Each of two square columns carries part of an overhead beam, whose load hangs in front of the columns. The joint between column and foot plate needs stiffening against tipping forwards.

- Column: 88.9 mm square steel tube with a flat front face, standing upright on the foot plate.
- Foot plate: 16 mm steel. It projects 43.5 mm in front of the column.
- Two M12 cap screws with 18 mm heads sit 42 mm to either side of the column's middle, and need a key from above.
- Forward moment on one column: about 95 N m, from 55 kg hanging 176 mm ahead of its middle.
- Free height above the foot plate: 290 mm.
- Indoor use with coolant mist; 240 needed a year.

A triangular gusset on the column's front centre line meets the load in its own plane. The moment of 95 N m across the 88.9 mm tube is about 1.1 kN. On the 29 × 7.9 mm of the rib that bears on the foot plate that is under 5 MPa, so the rib is there for stiffness and to relieve the weld at the tube.

It is 105 mm high and 38 mm deep, which leaves 5.5 mm of foot plate in front for the end of the weld. At 7.9 mm thick it stands 29 mm clear of each screw head, so a key goes in freely.

Both tips are cut off square at 8 mm, because a sharp point would burn away under the arc. Laser-cut S235 needs no machining, but its cut edges are ground free of oxide and their sharp corners broken, or the paint would flake off there in the coolant mist. The free edges have a 0.5 mm chamfer, and the upper corner is rounded to 1 mm. The rib is welded to tube and foot, and coated with them. A square inner corner would ride on the 6 mm bead between tube and foot and hold the rib about 3 mm off both, so the corner is cut off at 9 mm. That clears the bead by 2 mm: it is laid first and runs through unbroken, and the rib's own welds then close the gap against the mist.

The model, in OpenSCAD:

```openscad
// Column rib.

$fn = 96;

PL5 = 7.94;
RIB_BASE = 38;
RIB_H = 105;
WELD_CUT = 9;  // clears the 6 mm bead between tube and foot
EDGE = 0.5;    // broken, so that the paint holds

TOP = 8;       // width at the top
TOE = 8;       // height at the outer end
CORNER_R = 1;

base = RIB_BASE;
height = RIB_H;

// The rib's side view; extra extends it past the tube and foot faces.
module outline(extra = 0) {
    turn = atan2(height - TOE, base - TOP);
    steps = ceil($fn * turn / 360);
    centre = [-TOP + CORNER_R * tan(turn / 2), height - CORNER_R];

    polygon(concat(
        [[extra, WELD_CUT + extra], [extra, height]],
        [for (i = [0 : steps])
            let (a = 90 + turn * i / steps)
            centre + CORNER_R * [cos(a), sin(a)]],
        [[-base, TOE], [-base, -extra], [-WELD_CUT - extra, -extra]]
    ));
}

// The edges against the tube and the foot stay sharp, all others are chamfered.
rotate([90, 0, 90])
hull() {
    linear_extrude(PL5 - 2 * EDGE, center = true)
        outline();
    linear_extrude(PL5, center = true)
        offset(delta = -EDGE)
            outline(EDGE);
}
```
